On a 1,200 mm wide clean-room cabinet the doors' faces stand 41 mm in front of the frame, and below the lowest doors this step has to be filled flush, over the full width, by a piece that dirt can't get into. The frame's front is flat, but its upright outer edges are rounded to a radius of 3.6 mm. Measured up from the body's bottom edge, the doors' lower edges pass at 67 mm and can be set 1 mm lower; the castors' brake pedals work underneath, so nothing may hang below that edge. It carries nothing but knocks from shoes, is wiped with isopropanol, and 400 are needed a year.

This is a cover that shoes will hit and cloths will wipe, so it is a closed shape in bare stainless 304, with no paint to chip. One laser-cut blank of 1 mm sheet folds into a pan 1,200 mm long and 62 mm high, with 41 mm walls on all four sides.

The walls reach back to the frame, where they are welded, and they set the face flush with the doors. They also stiffen it: the flat face is only 62 mm high between two deep edges. Its ends are closed too, but as folded it still lets dirt in: each of the four corners has a 3.65 mm square notch in the face and a 0.2 mm slit behind it, and the end walls stand 1.1 mm or more off the frame's rounded edges. So the corners are welded shut, the weld to the frame runs all round and fills the gaps at the ends, and the beads are dressed flush. Then dirt can't get inside.

A height of 62 mm leaves 5 mm below the doors, or 4 mm when they are set at their lowest, and the lower wall ends level with the body, clear of the pedals. The sheet weighs about 0.178 m² x 1 mm x 7.9 = 1.4 kg.

The model, in FreeCAD:

```python
"""Plinth, lying on its face: the front is z = 0 and the walls rise toward the frame.
Y runs along its height; y = 0 is the middle, 31 mm above the body's bottom edge."""

import FreeCAD as App
import Part
from FreeCAD import Vector

SKIN = 1
RELIEF_T, CORNER_GAP = 2.5, 0.15  # at folded corners: relief in thicknesses, gap in mm
WIDTH = 1200
PROUD = 41  # doors and plinth before the frame
PLINTH_H = 62


def folded(w, h, t, length):
    """A bent strip along X, centred on the origin: a U that stands on its web. Inside radii are t."""
    corners = [(-w / 2, h), (-w / 2, 0), (w / 2, 0), (w / 2, h)]
    inside = [(w / 2 - t, h), (w / 2 - t, t), (t - w / 2, t), (t - w / 2, h)]
    points = [Vector(-length / 2, y, z) for y, z in corners + inside]
    section = Part.Face(Part.makePolygon(points + points[:1]))
    strip = section.extrude(Vector(length, 0, 0))
    for z, r in ((t, t), (0, 2 * t)):
        bends = [e for e in strip.Edges
                 if e.BoundBox.XLength > length / 2 and abs(e.CenterOfMass.z - z) < 1e-4]
        strip = strip.makeFillet(r, bends)
    return strip


l = WIDTH
w = PLINTH_H
h = PROUD
t = SKIN

strips = []
for width, length, angle in ((w, l, 0), (l, w, 90)):
    strip = folded(width, h, t, length - 2 * (t + CORNER_GAP))
    relief = RELIEF_T * t
    for x in (-length / 2, length / 2):
        corner = Vector(x - relief, -(l + w) / 2, -relief)
        strip = strip.cut(Part.makeBox(2 * relief, l + w, 2 * relief, corner))
    strips.append(strip.rotated(Vector(0, 0, 0), Vector(0, 0, 1), angle))

result = strips[0].fuse(strips[1]).removeSplitter()
Part.show(result)
```
